Design the foot for a 60 mm square hollow steel post that stands on a concrete floor, held by two M16 anchors. The tallest of these posts carries a pick-and-place gantry, and if its drive jams the foot sees a rocking moment of 750 N m in one vertical plane, or 250 N m across it; post and foot pass through the washing and coating plant as one piece, and we need 90 feet a year.

The larger moment acts in one plane, so both anchors go in that plane, one on each side of the post. The foot is a flat plate of S235, 120 × 190 × 8 mm, laser-cut with 10 mm corners.

The anchor holes are 17.5 mm, at 65 mm from the middle. That leaves 35 mm from the post's face to the anchor's centre, room for a washer and a socket. When the post rocks, a plate this thin bears on the floor close beside it, some 40 mm from the middle, so one anchor pulls 750 / 0.105 = 7.1 kN. Across, the two share 250 / 0.04 = 6.3 kN.

The plate bends most at the post's face: 7.1 kN × 35 mm / (120 × 8² / 6) = 194 MPa, still below the yield of S235. That is acceptable for a jam.

Under the hollow post a 20.5 mm hole lets the washing liquid drain.

The part in CadQuery (millimetres):

```python
"""Anchor plate."""

import cadquery as cq

CLEAR = {3: 3.4, 4: 4.5, 5: 5.5, 6: 6.6, 8: 9, 10: 11, 12: 13.5, 16: 17.5}  # ISO 273, medium
PLATE_T = 8
ANCHOR_HOLE = CLEAR[16]  # M16 floor anchors


result = (
    cq.Workplane("XY")
    .box(120, 190, PLATE_T, centered=(True, True, False))
    .edges("|Z")
    .fillet(10)
    .faces(">Z")
    .workplane(origin=(0, 0, PLATE_T))
    .pushPoints([(0, -65), (0, 65)])
    .hole(ANCHOR_HOLE)
    .faces(">Z")
    .workplane(origin=(0, 0, PLATE_T))
    .hole(20.5)  # drain
)
```
